A steering gearbox for a boat motor needs a double gear that turns freely on a fixed 5 mm axle, slows the drive four to one and passes on up to 1.4 N m at 159 rpm, in grease; 3,000 are needed a year. Heights are in mm from the post under it: it drives a 52-tooth wheel of module 1, shifted -0.3, 33 away and spanning -0.3 to 7.2, and is driven by a 14-tooth pinion of module 0.8, shifted +0.3, 28 away and spanning 7.7 to 14.7. Above that pinion a wheel of radius 20.2 turns on the same axis, and a fixed plate at 24.2 limits the height.

Two gears that turn together are cheapest as one moulding, with nothing to press or align. The driven wheel has 56 teeth of module 0.8, and the pinion below it 14 of module 1, 8 mm long.

The pinion decides the material. At 1.4 N m its teeth carry 1.4 / 0.007 = 200 N, or about 200 / (7 x 1 x 0.35) = 82 MPa at the root. That is too much for plain acetal, so it is PA6-GF30.

The wheel is hollowed from above to a 2.4 mm web with a rim about 2 mm thick, which keeps the walls even. A slim hub, 9.5 mm at its foot, rises past the neighbouring wheel with 3 mm to spare and stops 0.2 under the plate. It keeps the gear at its height and gives it nearly 24 mm of bearing on the axle. The 5.1 mm bore is drilled out after moulding, so it is straight.

The model, in build123d:

```python
"""Second cluster. Its axle is the z axis; the top of the post under it, from which the brief measures, is at z = 30.8."""

import math
from build123d import *

CUT = Mode.SUBTRACT
STAGES = [(1.25, 68, 14, 180), (1.0, 52, 14, 140), (0.8, 56, 14, 245), (0.6, 66, 12, 290)]
SHIFT = 0.3
WHEEL_Z, END_PLAY = [(17.5, 29.5), (30.5, 38), (39, 44.5), (45.5, 50.5)], 0.2
AXLE_D = (6, 5, 5)
PLATE_Z = 55


def polar(r, angle, about=(0, 0)):
    return about[0] + r * math.cos(math.radians(angle)), about[1] + r * math.sin(math.radians(angle))


def peg(d, a, b, draft=0.0):
    """A round boss or hole from a, where it is d across, to b, narrowing by draft degrees on the way."""
    way = Vector(b) - Vector(a)
    if not draft:
        return Solid.make_cylinder(d / 2, way.length, Plane(a, z_dir=way))
    return Solid.make_cone(d / 2, d / 2 - way.length * math.tan(math.radians(draft)), way.length, Plane(a, z_dir=way))


def upright(d, at, z0, z1, draft=0.0):
    return peg(d, (*at, z0), (*at, z1), draft)


def teeth(module, count, shift):
    """Involute teeth of 20 degrees, the first on +x, with a tenth of the module as backlash."""
    pitch = module * count / 2
    base, tip, root = pitch * math.cos(math.radians(20)), pitch + module * (1 + shift), pitch - module * (1.25 - shift)
    roll = lambda r: math.sqrt(max(r * r / base**2 - 1, 0))
    half = lambda r: math.degrees((math.pi / 2 + 2 * shift * math.tan(math.radians(20)) - 0.1) / count + roll(pitch) - math.atan(roll(pitch)) - roll(r) + math.atan(roll(r)))
    low, edges = max(base, root), []
    for k in range(count):
        flank = lambda way, turn=k: [polar(r, 360 * turn / count + way * half(r)) for r in (low, (low + tip) / 2, tip)]
        rising, falling = flank(-1), flank(1)[::-1]
        gap = [polar(root, 360 * k / count + half(low)), polar(root, 360 * (k + 1) / count - half(low))]
        edges += [Edge.make_three_point_arc(*rising), Edge.make_line(rising[2], falling[0]), Edge.make_three_point_arc(*falling)]
        floor = [falling[2], *(gap if low > root else []), flank(-1, k + 1)[0]]
        edges += [Edge.make_line(a, b) for a, b in zip(floor, floor[1:])]
    return Face(Wire(edges))


AXLE_POST = [WHEEL_Z[0][0] - 0.7, WHEEL_Z[2][0] - 8 - END_PLAY, WHEEL_Z[2][0] - 0.7]
HUB_TOP = PLATE_Z - END_PLAY


def mesh_turn(stage):
    """How far the stage's wheel and pinion are turned: the wheel points a tooth at the pinion, the pinion a gap back."""
    _, _, pinion, way = STAGES[stage]
    return way, way + 180 + 180 / pinion


stage = 2
cored = False

(module, count, *_), (z0, z1) = STAGES[stage], WHEEL_Z[stage]
foot, bore = AXLE_POST[stage - 1] + END_PLAY, AXLE_D[stage - 1] + 0.1 - (0.5 if cored else 0)
rim = module * (count - 3.1) - 4
with BuildPart() as part:
    with BuildSketch(Plane.XY.offset(z0)):
        add(teeth(module, count, -SHIFT).rotate(Axis.Z, mesh_turn(stage)[0]))
    extrude(amount=z1 - z0)
    add(upright(rim, (0, 0), z0 + 2.4, z1, -3), mode=CUT)
    with BuildSketch(Plane.XY.offset(foot)):
        add(teeth(STAGES[stage - 1][0], STAGES[stage - 1][2], SHIFT).rotate(Axis.Z, mesh_turn(stage - 1)[1]))
    extrude(amount=z0 - foot)
    add(upright(AXLE_D[stage - 1] + 4.5, (0, 0), z0, HUB_TOP, 0.7))
    add(upright(bore, (0, 0), foot, PLATE_Z, 0.6 * cored), mode=CUT)

result = part.part
```
